- Divides the back of a floating bearing block in a gear pump: 40 bar of oil outside the seal's line, suction pressure inside it.
- Lies in a groove 3 mm wide and 2.4 mm deep. Datum: midpoint of the block, on the groove's floor.
- The groove's centre line follows arcs of 13.2 mm radius about x = ±15.9, joined by a bend of 2.8 mm radius at the middle. Each end turns out, by a bend of the same radius, through the rim along a radius at 105° from the outward x direction.
- The casing's face is 2.5 mm above the floor, which leaves a 0.1 mm gap over the block.
- Block rim: 18.44 mm radius. Pocket wall: 18.5 mm, with a 0.2 mm chamfer where it meets the cover. Oil must not pass round the ends.
- A nylon strip, 1.2 mm wide and 1.3 mm high, shares the groove on the low-pressure side and has to be held against the casing.
- Mineral oil, 80 °C; 10,000 a year.

One moulding does two jobs here, sealing and lifting the strip, so its section is an L. The bead is 1 mm wide and 3.05 mm high; in the 2.5 mm space it is squeezed 18%. Beside it a ledge 1.25 mm high carries the strip. Together they stand 2.55 mm, so the ledge presses the strip to the casing by 0.05 mm, and the strip bridges the gap that the rubber would otherwise be pushed into.

Strip and bead fill 2.25 mm of the groove's width with their 0.05 mm of play. The other 0.75 mm, on the pressure side, gives the squeezed bead room to bulge.

The ends stand 0.12 mm beyond the block's rim. The wall is only 0.06 mm away, so they press on it and dam the gap. The seal at the cover is not quite tight: the chamfer there reaches 0.14 mm past its ends and leaves 0.14 × 0.14 / 2 = 0.01 mm² open at each. Oil at 40 bar can leave at 96 m/s at most, so under 0.06 L/min gets round an end. It only returns to the inlet, but none may pass, so the seal as drawn misses this need at the cover.

The ends must be longer. The chamfer's far edge is 18.7 − 18.44 = 0.26 mm beyond the block's rim, so they must stand 0.32 mm beyond the rim instead of 0.12 mm. They then press by 0.06 mm at that edge and by 0.26 mm on the plain wall, and have to be greased and tucked in at the pocket's mouth. Try the longer ends in a pump before the mould is finished: they must fill the chamfer without being nipped under the cover.

NBR suits mineral oil at this temperature. Compression moulding with the parting line at the flat foot keeps flash off the bead.

The model, in FreeCAD:

```python
"""Balance seal."""

import FreeCAD as App
import Part
from FreeCAD import Vector
from math import cos, radians, sin, sqrt

MODULE = 2.5
TEETH = 12
SHIFT = 0.4
CENTRES = 31.8
POCKET_D = MODULE * (TEETH + 2 + 2 * SHIFT)
AXIS_X = CENTRES / 2
BLOCK_D = POCKET_D - 0.12
GROOVE_R = 13.2
GROOVE_W = 3
GROOVE_BEND = 2.8
GROOVE_END = 105
BEAD_W, SEAL_H, LEDGE_H, SEAL_OVER = 1, 3.05, 1.25, 0.12  # an L section; its ends press on the pocket's wall
STRIP_W = 1.2
STRIP_PLAY = 0.05

axis = Vector(AXIS_X, 0, 0)
way = Vector(cos(radians(GROOVE_END)), sin(radians(GROOVE_END)), 0)
across = Vector(way.y, -way.x, 0)


def rim_point(aside, rim):
    """Where the groove's straight end meets a circle of radius rim round the bush."""
    return axis + way * sqrt(rim**2 - aside**2) + across * aside


def groove_line(aside, rim):
    """The 3 round both bushes, open to the inlet (+y); aside moves it toward the pressure zone."""
    r, span = GROOVE_R + aside, GROOVE_R + GROOVE_BEND
    dip = sqrt(span**2 - AXIS_X**2)
    leg = sqrt(span**2 - GROOVE_BEND**2)

    waist = axis + Vector(-AXIS_X, -dip, 0) * (r / span)
    middle = Part.Arc(Vector(-waist.x, waist.y, 0), Vector(0, GROOVE_BEND - aside - dip, 0), waist).toShape()

    to_bend = way * leg + across * GROOVE_BEND
    wrap_end = axis + to_bend * (r / span)
    bend_mid = axis + to_bend - (to_bend * (1 / span) + across).normalize() * (GROOVE_BEND - aside)
    bend_end = axis + way * leg + across * aside
    side = [
        Part.Arc(waist, Vector(AXIS_X, -r, 0), wrap_end).toShape(),
        Part.Arc(wrap_end, bend_mid, bend_end).toShape(),
        Part.LineSegment(bend_end, rim_point(aside, rim)).toShape(),
    ]
    other_side = [e.mirror(Vector(0, 0, 0), Vector(1, 0, 0)) for e in reversed(side)]
    return other_side + [middle] + side


def band(start, width, over=0):
    """A strip of the groove, from start off its low-pressure wall; its ends stand over the block's rim by over."""
    rim = BLOCK_D / 2 + over
    inner, outer = start - GROOVE_W / 2, start + width - GROOVE_W / 2
    end = Part.Arc(rim_point(inner, rim), rim_point((inner + outer) / 2, rim), rim_point(outer, rim)).toShape()
    other_end = end.mirror(Vector(0, 0, 0), Vector(1, 0, 0))
    edges = groove_line(inner, rim) + [end] + groove_line(outer, rim)[::-1] + [other_end]
    return Part.Face(Part.Wire(edges))


seal = band(STRIP_PLAY, STRIP_W + BEAD_W, SEAL_OVER).extrude(Vector(0, 0, SEAL_H))

# clear the room above the ledge, past the strip's wall, ends and top
room = band(0, STRIP_PLAY + STRIP_W, SEAL_OVER + 1).extrude(Vector(0, 0, SEAL_H))
room.translate(Vector(0, 0, LEDGE_H))

result = seal.cut(room).removeSplitter()
Part.show(result)
```
